- The part guides a moving plate along a fixed pillar; the plate pushes finished mouldings out of a mould.
- Datum: the pillar's axis, which is horizontal, and the plate's mid-thickness.
- Pillar: 35 mm, hard chromed and ground.
- Plate: steel, 40 mm thick, with a plain 42 mm bore for this part. Nothing may stand out of either face.
- Motion: 120 mm each way at up to 300 mm/s, once per cycle.
- Load: half the weight of a plate and rods of about 20 kg. The ejection force is balanced about the plate's centre and passes along the axis.
- No lubrication line reaches it.
- 3,000 a year.

The load is light, about 100 N on 35 x 40 mm, so pressure is no concern. What matters is running on little grease against chrome, which suits tin bronze CuSn12.

The sleeve is turned to 42.04 mm outside for a press fit in the 42 mm bore, and is 40 mm long to end flush with both faces. Pressing closes the bore by about three quarters of the interference. It is therefore turned to 35.09 mm and ends near 35.06 mm, which leaves 0.06 mm of running play without reaming after assembly.

A groove 5 mm wide and 1 mm deep round the middle of the bore holds grease packed in at assembly. Chamfers of 1 mm on the outside lead it into the plate from either end.

The model, in CadQuery:

```python
"""Ejector bush, stood upright: Z is the pillar's axis, and Z = 0 the plate's mid-thickness."""

import cadquery as cq

PLAY = 0.06  # running and sliding fits
PRESS = dict(bush=0.04, large_bush=0.08, closes=0.75)  # interference; bushes over 50 are large; the share of it by which a pressed bush closes
OIL_GROOVE = dict(w=5, deep=1)  # round the bore, for grease
EJECTOR = dict(plate=(255, 295), pillar=35)

shaft = EJECTOR["pillar"]
seat_d = EJECTOR["pillar"] + 7
length = EJECTOR["plate"][1] - EJECTOR["plate"][0]
edge = 1

grip = PRESS["large_bush"] if seat_d > 50 else PRESS["bush"]
groove = (
    cq.Workplane("XY")
    .circle(shaft / 2 + OIL_GROOVE["deep"])
    .extrude(OIL_GROOVE["w"] / 2, both=True)
)
sleeve = (
    cq.Workplane("XY")
    .circle((seat_d + grip) / 2)
    .extrude(length / 2, both=True)
    .faces("<Z or >Z")
    .edges()
    .chamfer(edge)
    .faces(">Z")
    .workplane(origin=(0, 0, 0))
    .hole(shaft + PLAY + PRESS["closes"] * grip)
    .cut(groove)
)

result = sleeve
```
